A robot vacuum rests its nose on one swivelling caster, and this is the fork that holds the roller. Datum: the swivel axis at floor level, mm.

The roller is 20 across and 14 wide and turns on a 3 mm pin. It must trail by itself whichever way the robot turns. The fork turns inside a round dome in the chassis, 38 across, with its roof at 27 and its mouth at 8. A steel stem, 4 across, is fixed in the fork and turns in a socket above the roof. The roof takes the weight.

The load is 5 N. The robot also crosses door sills of 15, and its drive can push the caster against one with 16 N. When the caster points straight back, the chassis's own ramp lifts the robot until a sill's edge stands only 9.9 above the datum, 15 ahead of the axis. Hair and grit get in. 50,000 a year.

The fork slides on the dome's roof every time the robot turns, so I choose acetal for its low friction and mould it. A 9 mm boss is all that touches the roof, which keeps the rubbing radius small.

The roller trails by 6.5 mm. It then sweeps a radius of about 16.6 in a dome of 19; 3 mm more trail would touch.

A 10 mm radius roller can't roll up a 15 mm sill. So the two legs, each 2.8 thick, are shaped as runners. They start 2.8 above the floor beside the roller and rise to 12 at the front. The chassis's ramp brings the edge in at 9.9 there, so it meets the slope and lifts the roller on.

The plate is 36.6 across and nearly fills the dome, which keeps hair from the swivel. Stem and pin are pressed into holes of 3.92 and 2.97. Two slides form the pin's holes.

CAD program (build123d, mm):

```python
"""Caster fork."""

from build123d import *

DRAFT = 0.6
WALL = 2.5
CORNER = 1.2
PRESS, GRIP = 0.08, 0.99  # in plastic: the stem's interference, and the hole for the roller's pin as a share of the pin
SIDES = (-1, 1)  # left, right
R_LOW = 157.85
TRAIL = 6.5
CASTER_D = 20
CASTER_W = 14
CASTER_PIN = 3
DOME_ROOF = 27
STEM_D = 4
FORK_Z = 23.5
FORK_D = 36.6
RUNNER = [(-5.5, 2.8), (1.5, 4.3), (15.2, 12)]  # its front ends higher than the chassis's ramp at the dome


def box(x0, x1, y0, y1, r=0):
    with BuildSketch(mode=Mode.PRIVATE) as sketch:
        with Locations(((x0 + x1) / 2, (y0 + y1) / 2)):
            RectangleRounded(abs(x1 - x0), abs(y1 - y0), r) if r else Rectangle(abs(x1 - x0), abs(y1 - y0))
    return sketch.face()


def oblong(wide, long, r=0):
    return box(-wide / 2, wide / 2, -long / 2, long / 2, r)


def disc(d, at=(0, 0)):
    with BuildSketch(mode=Mode.PRIVATE) as sketch:
        with Locations(at):
            Circle(d / 2)
    return sketch.face()


def figure(*corners):
    face = Face(Wire.make_polygon(corners))
    return face if face.normal_at().Z > 0 else -face


def prism(outline, z0, z1, draft=DRAFT):
    """An outline extruded from z0 to z1, narrowing by the draft on its way."""
    face = outline.faces()[0]
    face = face if face.normal_at().Z > 0 else -face
    solid = Solid.extrude(face, (0, 0, abs(z1 - z0)))
    if draft:
        solid = solid.draft(solid.faces().sort_by(Axis.Z)[1:-1], Plane.XY, draft)
    return (solid if z1 > z0 else solid.mirror(Plane.XY)).moved(Pos(0, 0, z0))


def pad(outline, z0, z1, draft=DRAFT):
    add(prism(outline, z0, z1, draft))


def pocket(outline, z0, z1, draft=DRAFT):
    add(prism(outline, z0, z1, draft), mode=Mode.SUBTRACT)


def level(shape, z):
    """The edges that lie at a height."""
    return shape.edges().filter_by(lambda edge: all(abs((edge @ t).Z - z) < 1e-3 for t in (0, 0.4, 1)))


def rooted(outline, z0, z1, r=CORNER):
    """A pad whose root is rounded into the wall that it stands on."""
    ground = prism(oblong(4 * R_LOW, 4 * R_LOW), z0, 2 * z0 - z1, 0)
    standing = (ground + prism(outline, z0, z1)).solid()
    add(standing.fillet(r, level(standing, z0).filter_by(lambda edge: edge.length < 3 * R_LOW)) - ground)


def hole(d, z0, z1):
    pocket(disc(d), z0, z1, 0)


def across_x(x=0):
    """Sketches in y and z, extruded along +x."""
    return Location(Plane((x, 0, 0), x_dir=(0, 1, 0), z_dir=(1, 0, 0)))


with BuildPart() as fork:
    pad(disc(FORK_D), FORK_Z, FORK_Z + WALL)
    pad(disc(9), FORK_Z + WALL, DOME_ROOF)
    for s in SIDES:
        rooted(box(s * (CASTER_W / 2 + 0.2), s * (CASTER_W / 2 + 3), -TRAIL - 6.5, RUNNER[-1][0]), FORK_Z, RUNNER[0][1])
    pocket(disc(2 * FORK_D) - disc(FORK_D), FORK_Z, FORK_Z - CORNER, 0)
    with Locations(across_x()):  # the legs are runners, which lift the roller on to a sill
        pocket(figure(*RUNNER, (FORK_D / 2, RUNNER[-1][1]), (FORK_D / 2, 0), (RUNNER[0][0], 0)), -12, 12, 0)
        pocket(figure((-TRAIL - 1, 2.5), (-15, 2.5), (-15, 12)), -12, 12, 0)
    with Locations(across_x() * Pos(-TRAIL, CASTER_D / 2)):
        hole(CASTER_PIN * GRIP, -12, 12)
    hole(STEM_D - PRESS, FORK_Z, DOME_ROOF)

result = fork.part
```
